- Closes a 270 × 210 mm window in a robot pedestal and carries its connections. M4 nuts sit at (±142, ±112) from the window's centre, seen from inside.
- Power connector at (−35, −70): flange 144 × 44 mm, insert 110 × 33 mm, screws at ±65, ±16 from its middle. Its metal shell must be earthed through this part.
- M20 air coupling at (90, −70); M19 key switch at (6, 10).
- Six push buttons in 14 mm rubber boots, 20 mm apart, from (−90, 79) to (10, 79).
- Inside: two circuit boards, at (−40, 62) and (−70, −8), on ten standoffs, an air valve with M4 screws at (47, 82) and (125, 82), a battery clip with M4 screws at (44, 30) and (96, 30), and an M4 earth screw at (110, −30).
- Fitters take it off as one unit. Indoor dust. 120 a year.

Everything mounts on one flat plate, so four screws free the whole service unit.

It is 300 × 240 mm, which overlaps the window by 15 mm all round. The material is 4 mm DC01 sheet, laser cut: the outline and the larger openings come out in one cut, and nothing needs bending.

The thickness comes from the threads. Connector, valve, clip and earth screw hold in nine M4 threads tapped straight into the plate; 4 mm gives 4 / 0.7 = 5.7 turns. 2 mm sheet would give less than three.

The ten standoffs clinch into 4.2 mm holes, so the boards need no screws from outside. Air coupling and key switch pass through plain holes of 20.5 and 19.2 mm and take their own lock nuts.

The plate is zinc plated and not painted, because the connector's shell earths through its surface. The corners are rounded to 5 mm, and the edges are tumbled for the fitters' hands.

The part in FreeCAD (millimetres):

```python
"""Service plate."""

import FreeCAD as App
import Part
from FreeCAD import Vector

CLEARANCE = {3: 3.4, 4: 4.5, 5: 5.5, 6: 6.6, 8: 9, 10: 11, 12: 13.5, 16: 17.5}


def corners(x, y):
    return [(x, y), (-x, y), (-x, -y), (x, -y)]


SERVICE = (300, 240)
SERVICE_THICK = 4
SERVICE_SCREWS = corners(142, 112)
CONNECTOR_AT = (-35, -70)
CONNECTOR_WINDOW = (112, 35)
CONNECTOR_SCREWS = [(CONNECTOR_AT[0] + x, CONNECTOR_AT[1] + y) for x, y in corners(65, 16)]
AIR_INLET_AT, AIR_THREAD = (90, -70), 20
AIR_VALVE_AT = (86, 82)
AIR_VALVE_SCREWS = [(-39, 0), (39, 0)]
EARTH_AT = (110, -30)
BRAKE_BOARD_AT = (-40, 62)
BRAKE_BOARD_HOLES = [*corners(70, 23), (-20, 6), (20, 6)]
BUTTONS, BUTTON_HOLE = [(-50 + 20 * k, 17) for k in range(6)], 14
KEY_SWITCH, KEY_SWITCH_AT = (19, 36), (6, 10)  # its thread and length
CELL_BOARD_AT = (-70, -8)
CELL_BOARD_HOLES = corners(40, 15)
CELL_CLIP_AT = (70, 30)
CELL_CLIP_SCREWS = [(-26, 0), (26, 0)]
STANDOFFS = [(at[0] + x, at[1] + y) for at, holes in ((BRAKE_BOARD_AT, BRAKE_BOARD_HOLES), (CELL_BOARD_AT, CELL_BOARD_HOLES)) for x, y in holes]
SERVICE_HOLES = [*((x, y, CLEARANCE[4]) for x, y in SERVICE_SCREWS), *((BRAKE_BOARD_AT[0] - x, BRAKE_BOARD_AT[1] + y, BUTTON_HOLE) for x, y in BUTTONS),
                 (*AIR_INLET_AT, AIR_THREAD + 0.5), (*KEY_SWITCH_AT, KEY_SWITCH[0] + 0.2)]
SERVICE_TAPS = [*((x, y, 4) for x, y in [*CONNECTOR_SCREWS, EARTH_AT]),
                *((at[0] + x, at[1] + y, 4) for at, spots in ((CELL_CLIP_AT, CELL_CLIP_SCREWS), (AIR_VALVE_AT, AIR_VALVE_SCREWS)) for x, y in spots),
                *((x, y, 4.2) for x, y in STANDOFFS)]


def rounded_box(x, y, z, width, height, thick, corner):
    """A box centred on x, y that stands on z, with its upright edges rounded."""
    box = Part.makeBox(width, height, thick, Vector(x - width / 2, y - height / 2, z))
    return box.makeFillet(corner, [e for e in box.Edges if e.BoundBox.ZLength > thick / 2])


def pierced(size, thick, holes, corner, windows=()):
    """A flat blank with round holes (x, y, diameter) and windows (x, y, width, height)."""
    blank = rounded_box(0, 0, 0, *size, thick, corner)
    tools = [Part.makeCylinder(d / 2, thick + 2, Vector(x, y, -1)) for x, y, d in holes]
    tools += [rounded_box(x, y, -1, width, height, thick + 2, 3) for x, y, width, height in windows]
    return blank.cut(tools)


plate = pierced(SERVICE, SERVICE_THICK, SERVICE_HOLES + SERVICE_TAPS, 5, windows=[(*CONNECTOR_AT, *CONNECTOR_WINDOW)])

result = plate
Part.show(result)
```
